This plate is the floor of a racing drone frame and the lower half of its arm clamp. We need 300 a year. Datum: midpoint of the four motors, x right, y forward.

- Four arms, 12.8 wide, lie on top. M3 screws from below locate them at (±42.0, 71.9), (±9.3, 62.6), (±40.4, −25.0) and (±14.9, −2.5).
- 5 mm standoffs with M3 threads stand at (±17.75, 116.5), (±17.75, 81.5), (±16.25, −24) and (±16.25, −90). Soft sleeves, 7.8 across, surround all but the first pair.
- Two upright camera plates have tabs 3.2 long and 2 thick at x ±12.5, y 100.8 and 114.
- A video transmitter that needs cooling sits about (0, −56), on 20 and 25.5 squares (M2) or 30.5 (M3).
- Screws with 5.7 mm heads pass up through the plate to boards about (0, 32), on the same squares.

Each motor lifts with 20 N, up to 103 mm beyond its outer arm screw. The ground is 6 mm below the arms.

All the standoffs miss the arms, so one plate has to run from nose to tail: 214.8 mm. I rout it from 3 mm phenolic laminate. With button heads of 1.65 mm underneath, 1.35 mm remains to the ground.

Under each arm a tongue reaches 11 mm past the outer screw and tapers to a rounded end. The arm screws' holes are 3.1 mm, because they locate the arms. The other M3 holes are 3.2.

Between the arms the plate is 45 mm wide. At the tail it is 41, which seats the sleeves, whose outer edge is at x 20.15.

The tab slots are 2.15 mm wide, to let tabs from slightly thick sheet go in by hand. They are 5 mm long with round ends, which leave 2.12 mm of width at the corners of a 3.2 mm tab. At 4.7 mm long they would leave only 2.05 mm there, and a tab 2.1 mm thick would jam. The camera plates have the same tabs at the top, so I ask the top plate's designer for 5 mm slots too. Four diagonal slots, 6 mm wide, pass the board screws' heads on any of the three squares. Two slots of 10 x 4.6 mm cool the transmitter. The nose has a window as well.

CAD program (FreeCAD, mm):

```python
"""Bottom plate."""

import math
import FreeCAD as App
import Part
from FreeCAD import Vector

WHEELBASE = 300
MOTOR_X = 117.5
MOTOR_Y = math.sqrt((WHEELBASE / 2) ** 2 - MOTOR_X**2)
FRONT_SWEEP, REAR_SWEEP = 15.8, -41.5  # of the right arms, from straight across
PLATE_T = 3
NOSE_POST, FRONT_POST, REAR_POST, TAIL_POST = (17.75, 116.5), (17.75, 81.5), (16.25, -24), (16.25, -90)
NOSE_Y, TAIL_Y = 119.8, -95
M3_CLEAR = 3.2
M2_CLEAR = 2.2
ARM_HALF = 6.4
FRONT_SCREW, REAR_SCREW = 78.5, 103  # from the motor axis to the outer clamp screw
CLAMP_PITCH = 34  # on to the inner clamp screw
CLAMP_HOLE = 3.1  # the two screws pilot the arm to 0.2 degrees either way
WAIST_HALF, WAIST_R = 22.5, 10
FINGER_R = 3
TONGUE_PAST, TONGUE_HALF = 11, 3  # lower fingers taper out
BOTTOM_NOSE = [(21.2, NOSE_Y, 4), (21.2, 111, 4), (19.5, 108, 4), (19.5, 89, 4), (WAIST_HALF, 85, 4)]
BOTTOM_TAIL_HALF, BOTTOM_CORNER_R, BOTTOM_ROOT_R = 20.5, 4.5, 6.3
NOSE_WINDOW = [(0, 113, 1.5), (9.3, 108.5, 1.2), (5, 105.3, 1.5), (4.6, 95, 2)]
CENTRE_BAY_Y, REAR_BAY_Y = 32, -56
STACK_M3, STACK_M2 = 30.5, (20, 25.5)  # hole squares of flight controllers and video transmitters
BAY_WINDOW, BAY_WINDOW_R = 11, 2
KEY_SLOT_W = 6  # board screws and their key pass through the bottom plate
VENT_L, VENT_W, VENT_PITCH = 10, 4.6, 16
WIDEST_CAMERA = 20
LINER_T = 1.5
CHEEK_T = 2
BAR_L = WIDEST_CAMERA + 2 * LINER_T
TAB_YS = (100.8, 114)
TAB_SLOT_L = 5  # the round ends leave 2.12 of width at a tab's corners
TAB_PLAY = 0.15  # across the slot, for sheet that runs thick; along it, the round ends locate a tab by its corners, to 0.2 either way
FRONT_ARM = ((MOTOR_X, MOTOR_Y), FRONT_SWEEP, FRONT_SCREW)
REAR_ARM = ((MOTOR_X, -MOTOR_Y), REAR_SWEEP, REAR_SCREW)
SIDES = (1, -1)  # right, left


def step(point, length, angle):
    return (point[0] + length * math.cos(math.radians(angle)), point[1] + length * math.sin(math.radians(angle)))


def on_arm(arm, inward, ahead=0):
    """A point of a right arm, measured inward from its motor and ahead of its axis."""
    motor, sweep, _ = arm
    return step(step(motor, -inward, sweep), ahead, sweep + 90)


def arm_edge(arm, ahead, x):
    """Where the front or rear edge of a right arm crosses x."""
    px, py = on_arm(arm, 0, ahead)
    return (x, py + (x - px) * math.tan(math.radians(arm[1])))


def pairs(*points):
    return [(side * x, y) for x, y in points for side in SIDES]


def square(y, across):
    return pairs(*[(across / 2, y + way * across / 2) for way in (1, -1)])


POSTS = pairs(NOSE_POST, FRONT_POST, REAR_POST, TAIL_POST)
CLAMP_SCREWS = pairs(*[on_arm(arm, arm[2] + more) for arm in (FRONT_ARM, REAR_ARM) for more in (0, CLAMP_PITCH)])
TAB_SLOTS = pairs(*[((BAR_L + CHEEK_T) / 2, y) for y in TAB_YS])


def about_y(half):
    """A right half, completed by its left one."""
    return [*half, *[(-x, *rest) for x, *rest in reversed(half) if x]]


def profile(corners):
    """A closed outline through corners (u, v, radius)."""
    points = [Vector(u, v, 0) for u, v, _ in corners]
    arcs = []
    for i, (_, _, r) in enumerate(corners):
        corner = points[i]
        back = (points[i - 1] - corner).normalize()
        on = (points[(i + 1) % len(points)] - corner).normalize()
        half_angle = back.getAngle(on) / 2
        setback = r / math.tan(half_angle)
        middle = corner + (back + on).normalize() * (r / math.sin(half_angle) - r)
        arcs.append((corner + back * setback, middle, corner + on * setback))
    edges = []
    for i, arc in enumerate(arcs):
        edges.append(Part.LineSegment(arcs[i - 1][2], arc[0]).toShape())
        edges.append(Part.Arc(*arc).toShape())
    return Part.Face(Part.Wire(edges))


def slot(centre, length, width, angle=90):
    """A round-ended slot, by its overall length."""
    r = width / 2
    start = step(centre, r - length / 2, angle)
    end = step(centre, length / 2 - r, angle)
    a, b, c = [Vector(*step(end, r, angle + turn), 0) for turn in (-90, 0, 90)]
    d, e, f = [Vector(*step(start, r, angle + turn), 0) for turn in (90, 180, 270)]
    return Part.Face(Part.Wire([
        Part.Arc(a, b, c).toShape(),
        Part.LineSegment(c, d).toShape(),
        Part.Arc(d, e, f).toShape(),
        Part.LineSegment(f, a).toShape(),
    ]))


def tab_slots():
    return [slot(point, TAB_SLOT_L, CHEEK_T + TAB_PLAY) for point in TAB_SLOTS]


def bay_window():
    centre = (0, CENTRE_BAY_Y)
    return profile([(*step(centre, BAY_WINDOW / math.sqrt(2), angle), BAY_WINDOW_R) for angle in (0, 90, 180, 270)])


def key_slots():
    """Room for the board screws' heads, on all three hole squares."""
    out = (STACK_M3 + STACK_M2[0]) / 2 / math.sqrt(2)
    length = (STACK_M3 - STACK_M2[0]) / math.sqrt(2) + KEY_SLOT_W
    return [slot(step((0, CENTRE_BAY_Y), out, angle), length, KEY_SLOT_W, angle) for angle in (45, 135, 225, 315)]


def waist():
    return [(*arm_edge(FRONT_ARM, -ARM_HALF, WAIST_HALF), WAIST_R), (*arm_edge(REAR_ARM, ARM_HALF, WAIST_HALF), WAIST_R)]


def tongue(arm):
    tip = arm[2] - TONGUE_PAST
    return [(*on_arm(arm, arm[2], ARM_HALF), WAIST_R), (*on_arm(arm, tip, TONGUE_HALF), FINGER_R),
            (*on_arm(arm, tip, -TONGUE_HALF), FINGER_R), (*on_arm(arm, arm[2], -ARM_HALF), WAIST_R)]


def holes(points, diameter):
    return [Part.makeCylinder(diameter / 2, PLATE_T, Vector(x, y, 0)) for x, y in points]


half = [*BOTTOM_NOSE, (*arm_edge(FRONT_ARM, ARM_HALF, WAIST_HALF), BOTTOM_CORNER_R), *tongue(FRONT_ARM), *waist(), *tongue(REAR_ARM),
        (*arm_edge(REAR_ARM, -ARM_HALF, BOTTOM_TAIL_HALF), BOTTOM_ROOT_R), (BOTTOM_TAIL_HALF, TAIL_Y, BOTTOM_CORNER_R)]
up = Vector(0, 0, PLATE_T)
plate = profile(about_y(half)).extrude(up)

windows = [profile(about_y(NOSE_WINDOW)), bay_window(), *key_slots(), *tab_slots()]
windows += [slot((0, REAR_BAY_Y + way * VENT_PITCH / 2), VENT_L, VENT_W) for way in (1, -1)]
cuts = [window.extrude(up) for window in windows]
cuts += holes(CLAMP_SCREWS, CLAMP_HOLE)
cuts += holes([*POSTS, *square(REAR_BAY_Y, STACK_M3)], M3_CLEAR)
cuts += holes([point for pitch in STACK_M2 for point in square(REAR_BAY_Y, pitch)], M2_CLEAR)

result = plate.cut(cuts)
Part.show(result)
```
